Please design the back of a toy robot's head, including the rear half of the neck it turns on. Measure from the neck axis at the height of the body's supporting ledge: x to the robot's left, y back, z up.

The face cover meets it on a plane through the axis, upright to z 13 mm and leaning back 27.5° above that. Four posts of the face, 4.5 mm across, stand 1.8 mm past this plane at x ±22.4, z 21.5 and 53.5; they take 2.3 x 8 mm thread-forming screws driven from behind.

The neck turns in a 31.4 mm bore. Between the ledge and a clamp ring 2.2 mm above it there is room 39 mm across. A stop at the rear, radius 16.5 to 21 mm, reaches x -2; the head must meet it after 35° of right turn. Two 1.1 mm wires run down the neck.

A child leans on the head with 100 N or twists it with 0.34 N m. We need 100,000 a year for indoor use.

The screws come from behind, so all deep features can lie along one draw. That suits ABS, injection moulded with 1.8 mm walls and parted on the raked joint.

Each screw has a 7 mm boss. On the joint side a 4.8 mm socket takes the face's 4.5 mm post, which lines up the two halves before the screw bites. Under the head 1.8 mm of floor remains, so 6.2 mm of an 8 mm screw enters the post. The well behind it starts at 4.7 mm and widens outward for the core pin.

The half neck is 31 mm across for 0.2 mm of play a side, with a bore of 27.4 mm for the wires. Its 2 mm flange rests on the ledge and passes under the ring. The flange is cut back to 32.4 mm across the rear, and the end of the cut reaches the stop at 35° with 0.34 / 0.0166 = 20 N. Half a bridge in the neck closes round the wires.

CAD program (CadQuery, mm):

```python
"""Rear cover, in the robot's frame: the neck axis stands at x 0, y -5.5 and the ledge lies at z 94.5. The axes point as in the brief."""

import math
import cadquery as cq

NECK_Y, NECK_D, NECK_TURN = -5.5, 31, 35
HEAD_WALL = 1.8
DRAFT = 0.6
RELIEF = 0.6
CLEAR = 2.5
HEAD_ROOM = 4.7
POST_D = 4.6
WELL_D = 7
WELL_FLOOR = 1.8
SOCKET_D = POST_D + 0.2
CHIN_Z, SKULL_MID = 107.5, 132
SEAM_RAKE = 0.52  # the seam between face and rear cover leans back toward the horn tips


def seam(z):
    return NECK_Y + SEAM_RAKE * max(z - CHIN_Z, 0)


NAPE = [  # y at SKULL_MID, rake, half width, chin, crown, height of the widest line, fullness below and above it, narrowing of the jaw
    (seam(SKULL_MID) - 2.5, SEAM_RAKE, 31.3, CHIN_Z - 0.1, 155.8, 137, 6.4, 3.8, 0.19),
    (seam(SKULL_MID), SEAM_RAKE, 31, CHIN_Z, 155.7, 137, 6.4, 3.8, 0.19),
    (15.5, 0.36, 29.9, 108.4, 155, 137, 5.6, 3.8, 0.19),
    (21.5, 0.2, 26, 112, 152.8, 137, 4.4, 3.7, 0.16),
    (25.3, 0.08, 16.5, 120.5, 148.7, 137, 3, 3, 0.08),
    (27, 0.04, 4, 133.5, 140.5, 137, 2, 2, 0),
]
HORN_OUTLINE = [(29, 119.5), (33.3, 124), (36, 135), (37.5, 158.5), (36.8, 161), (34, 161), (24, 145), (24, 123)]  # x, z on the seam
HORN_RIDGES = [(34.2, 145, -9.5), (28, 145, -9.5), (36.2, 160.4, -2.2), (34.6, 160.4, -2.2), (31.5, 127, -5), (34, 131, 14.5), (27, 131, 14.5), (36.2, 159.8, 5.5), (34.6, 159.8, 5.5), (29.5, 122, 9)]  # x, z, behind the seam
NAPE_PANEL = [(-16, 125.3), (16, 125.3), (17.5, 150), (-17.5, 150)]  # x, z; raised on the rear cover, like the half disc below it and a panel on each side
NAPE_DISC_D, NAPE_DISC_Z, NAPE_DISC_TOP, NAPE_SIDE = 26, 127, 124.1, (21, 36, 120.5, 133.7)
HEAD_SCREWS = [(side * 22.4, z) for z in (116, 148) for side in (-1, 1)]  # x, z
FLANGE_D, FLANGE_Z, FLANGE_T, RIM_D = 38, 94.5, 2, 32.4
GATE_LIP_X = 8.5
GRIP_W, GRIP_Z, GRIP_T, GRIP_HOLE = 8, 103, 2.2, 2.8  # a bridge in the neck; the light's lead is knotted above its hole
EAR_T = 2
EAR_W = 4.7
CLAMP_SPAN = 18.85
LUG_ANGLE = 90 - NECK_TURN - math.degrees(math.atan2(EAR_T, CLAMP_SPAN - EAR_W / 2))  # the flange's lugs stop on the clamp's ears


def slope(degrees):
    return math.tan(math.radians(degrees))


def even(rows, count):
    """Rows at even steps, on curves through the given ones that never overshoot them."""
    steps = [math.dist(a[:5], b[:5]) for a, b in zip(rows, rows[1:])]
    rates = [[(v - u) / h for u, v in zip(a, b)] for a, b, h in zip(rows, rows[1:], steps)]
    slopes = [rates[0], *([2 * p * q / (p + q) if p * q > 0 else 0 for p, q in zip(a, b)] for a, b in zip(rates, rates[1:])), rates[-1]]
    out = []
    for i in range(count):
        s, k = i * sum(steps) / (count - 1), 0
        while k < len(steps) - 1 and s > steps[k]:
            s, k = s - steps[k], k + 1
        t, h = s / steps[k], steps[k]
        out.append([(1 + 2 * t) * (1 - t) ** 2 * a + t * (1 - t) ** 2 * h * p + t * t * (3 - 2 * t) * b + t * t * (t - 1) * h * q for a, b, p, q in zip(rows[k], rows[k + 1], slopes[k], slopes[k + 1])])
    return out


def full(degrees, n):
    """A point of the unit oval of fullness n: 2 is a circle, 6 nearly a square."""
    c, s = math.cos(math.radians(degrees)), math.sin(math.radians(degrees))
    r = (abs(c) ** n + abs(s) ** n) ** (-1 / n)
    return r * c, r * s


def normals(net):
    """The normal at each point of a net of closed sections."""
    out = []
    for i, row in enumerate(net):
        before, after = net[max(i - 1, 0)], net[min(i + 1, len(net) - 1)]
        out.append([(after[k] - before[k]).cross(row[(k + 1) % len(row)] - row[k - 1]).normalized() for k in range(len(row))])
    return out


def along_y(outline, y0, y1, radius=0):
    """An outline in x and z, extruded from y0 to y1 so that it narrows by the draft."""
    sketch = cq.Sketch().polygon([*outline, outline[0]])
    if radius:
        sketch = sketch.vertices().fillet(radius).reset()
    return cq.Workplane("XZ", origin=(0, y0, 0)).placeSketch(sketch).extrude(y0 - y1, taper=DRAFT)


def rect(u0, u1, v0, v1):
    return [(u0, v0), (u1, v0), (u1, v1), (u0, v1)]


def pin(start, end, d, draft=DRAFT):
    """A boss or a cored hole: d across at start, widening by the draft toward end."""
    start = cq.Vector(*start)
    way = cq.Vector(*end) - start
    if draft:
        return cq.Solid.makeCone(d / 2, d / 2 + way.Length * slope(draft), way.Length, start, way)
    return cq.Solid.makeCylinder(d / 2, way.Length, start, way)


def stone(corners):
    """The flat faces of the smallest solid round these corners, each with its outward normal."""
    points = [cq.Vector(*corner) for corner in corners]
    middle = sum(points, cq.Vector()) / len(points)
    rings = {}
    for i, a in enumerate(points):
        for j, b in enumerate(points[:i]):
            for c in points[:j]:
                normal = (b - a).cross(c - a)
                if normal.Length < 1e-6:
                    continue
                normal = normal.normalized()
                if normal.dot(a - middle) < 0:
                    normal = normal * -1
                heights = [(p - a).dot(normal) for p in points]
                if max(heights) < 1e-6:
                    rings[tuple(k for k, h in enumerate(heights) if h > -1e-6)] = normal
    faces = []
    for ring, normal in rings.items():
        ends = [points[k] for k in ring]
        hub = sum(ends, cq.Vector()) / len(ends)
        u = (ends[0] - hub).normalized()
        v = normal.cross(u)
        ends.sort(key=lambda p: math.atan2((p - hub).dot(v), (p - hub).dot(u)))
        faces.append((cq.Face.makeFromWires(cq.Wire.makePolygon(ends, close=True)), normal))
    return faces


def faceted(corners, inset=0):
    """A plate over these corners, faces that lie within 9 degrees of each other cut as one facet. With an inset: the room that such a wall leaves in it."""
    facets = []
    for face, normal in sorted(stone(corners), key=lambda f: f[0].Area(), reverse=True):
        area = face.Area()
        like = next((f for f in facets if math.degrees(f[0].getAngle(normal)) < 9), None)
        if like is None:
            like = [normal, cq.Vector(), cq.Vector(), 0]
            facets.append(like)
        like[1:] = like[1] + normal * area, like[2] + face.Center() * area, like[3] + area
    block = cq.Workplane("XY").box(400, 400, 400).translate((0, 0, 100))
    for _, normal, middle, area in facets:
        way = normal.normalized()
        block = block.cut(cq.Solid.makeCylinder(700, 700, middle / area - way * inset, way))
    return block


def skull(inset=0):
    """The smooth rear of the head, running a little past the seam."""
    rows = even(NAPE, 22)
    net = [[cq.Vector(u * half * (1 - jaw * min(v, 0) ** 2), y + rake * (z - SKULL_MID), z)
            for degrees in range(-90, 270, 12) for u, v in [full(degrees, n_high if 0 < degrees < 180 else n_low)] for z in [mid + v * (high - mid if v > 0 else mid - low)]]
           for y, rake, half, low, high, mid, n_low, n_high, jaw in rows]
    sections = []
    for k, (row, ways, (y, rake, *_)) in enumerate(zip(net, normals(net), rows)):
        points = [p - n * inset for p, n in zip(row, ways)]
        if k in (0, len(net) - 1):
            y -= inset if k > 0 else 0
            points = [cq.Vector(p.x, y + rake * (p.z - SKULL_MID), p.z) for p in points]
        edge = cq.Edge.makeSpline(points, periodic=True, parameters=list(range(len(points) + 1)))
        sections.append(cq.Wire.assembleEdges([edge]))
    return cq.Solid.makeLoft(sections)


def behind_seam():
    outline = [(NECK_Y, 60), (90, 60), (90, 200), (seam(200), 200), (NECK_Y, CHIN_Z)]
    return cq.Workplane("YZ", origin=(-90, 0, 0)).polyline(outline).close().extrude(180)


def horns():
    horn = faceted([(x, seam(z), z) for x, z in HORN_OUTLINE] + [(x, seam(z) + behind, z) for x, z, behind in HORN_RIDGES])
    return horn.mirror("YZ", union=True)


def horn_rooms(inset):
    """The hollows in the horns' rear halves, open toward the seam."""
    ridges = [(x, seam(z) + behind, z) for x, z, behind in HORN_RIDGES if behind > 0]
    hollow = faceted([(x, seam(z) + past, z) for x, z in HORN_OUTLINE for past in (0, -6)] + ridges, inset)
    return hollow.mirror("YZ", union=True)


def nape_skin():
    panel = (
        cq.Workplane(obj=pin((0, 35, NAPE_DISC_Z), (0, 14, NAPE_DISC_Z), NAPE_DISC_D))
        .cut(cq.Workplane("XY", origin=(0, 0, NAPE_DISC_TOP)).rect(100, 100).extrude(50))
        .union(along_y(NAPE_PANEL, 15, 35))
        .union(along_y(rect(*NAPE_SIDE), -2, 35, radius=1.5).mirror("YZ", union=True))
        .intersect(skull(-RELIEF))
    )
    return cq.Workplane(obj=skull()).union(panel).union(horns()).intersect(behind_seam())


def neck_bore():
    wide = NECK_D / 2 * slope(DRAFT)  # the lip widens away from the parting plane
    lip = rect(GATE_LIP_X - wide, NECK_D / 2 + wide, FLANGE_Z - FLANGE_T - wide, FLANGE_Z + FLANGE_T + wide)
    bore = cq.Workplane(obj=pin((0, NECK_Y, FLANGE_Z - 1), (0, NECK_Y, 112), NECK_D - 2 * HEAD_WALL, 0))
    return bore.cut(along_y(lip, NECK_Y + NECK_D / 2, NECK_Y))


def neck():
    """The rear half of the neck and its flange."""
    base = cq.Workplane("XY", origin=(0, NECK_Y, FLANGE_Z - 1))
    reach = 25 / slope(LUG_ANGLE)
    return (
        base.circle(FLANGE_D / 2).extrude(FLANGE_T + 2)
        .cut(base.polyline([(0, 0), (reach, 25), (-reach, 25)]).close().extrude(FLANGE_T + 2))
        .union(base.circle(RIM_D / 2).extrude(FLANGE_T + 2))
        .intersect(along_y(rect(-25, 25, FLANGE_Z, FLANGE_Z + FLANGE_T), NECK_Y, NECK_Y + 25))
        .union(cq.Workplane(obj=pin((0, NECK_Y, FLANGE_Z + 1), (0, NECK_Y, CHIN_Z + 4), NECK_D, 0)))
        .intersect(behind_seam())
    )


def cord_grip():
    """The rear half of the bridge in the neck."""
    bridge = along_y(rect(-GRIP_W / 2, GRIP_W / 2, GRIP_Z, GRIP_Z + GRIP_T), NECK_Y + NECK_D / 2 - 1.4, NECK_Y)
    return bridge.cut(pin((0, NECK_Y, GRIP_Z - 1), (0, NECK_Y, GRIP_Z + GRIP_T + 1), GRIP_HOLE, 0))


def post_end(z):
    return seam(z) + 1.8


room = cq.Workplane(obj=skull(HEAD_WALL)).union(horn_rooms(HEAD_WALL))
for x, z in HEAD_SCREWS:
    room = room.cut(pin((x, seam(z) - 4, z), (x, 35, z), WELL_D))

rear = nape_skin().union(neck()).cut(room).cut(neck_bore())
for x, z in HEAD_SCREWS:
    rear = rear.cut(pin((x, post_end(z) + WELL_FLOOR, z), (x, 35, z), HEAD_ROOM))
    for deep, d in ((0, SOCKET_D), (3, CLEAR)):
        rear = rear.cut(pin((x, seam(z) - 4, z), (x, post_end(z) + deep, z), d, 0))
rear = rear.union(cord_grip())

result = rear
```
